- The crown of a robot's cast torso has an opening through which a long driver reaches screws during assembly. Afterwards it has to be shut.
- Datum: the middle of the opening, on the crown's flat top.
- Opening: 48 mm front to back, 64 mm across, corners of radius 12.
- Four M4 threads at ±18 mm front to back and ±42 mm across.
- The flat is an oval of about 78 x 150 mm; past it the casting curves away.
- Load: a hand leaning on it. Indoor air, and in plain sight.
- It comes off again for service, with ordinary tools.
- 300 a year.

A flat plate is all this needs, and at 300 a year a laser cuts it from sheet with no tooling. I take mild steel S235, 3 mm thick: stiff enough for a leaning hand over a 48 mm gap.

The outline is a slot, 64 x 128 mm with fully round ends. It follows the oval flat without overhanging the curve, and covers the opening by 8 mm at front and back and 32 mm at the sides.

Four 4.5 mm holes take M4 button-head screws, whose low round heads suit a visible top. Each hole keeps about 9 mm of metal to the edge. The plate is tumbled, so that no sharp edge is left and the paint holds there.

The model, in OpenSCAD:

```openscad
// Lamp cover.

$fn = 192;

SHEET = 3;
LAMP_COVER = [64, 128];
M4_CLEARANCE = 4.5;

module four_corners(across, along) {
    for (i = [1, -1], j = [1, -1])
        translate([i * across / 2, j * along / 2])
            children();
}

module lamp_screws() {
    four_corners(LAMP_COVER[0] - 28, LAMP_COVER[1] - 44)
        children();
}

module lamp_cover_flat() {
    difference() {
        hull()
            for (j = [1, -1])
                translate([0, j * (LAMP_COVER[1] - LAMP_COVER[0]) / 2])
                    circle(d = LAMP_COVER[0]);
        lamp_screws()
            circle(d = M4_CLEARANCE);
    }
}

linear_extrude(SHEET)
    lamp_cover_flat();
```
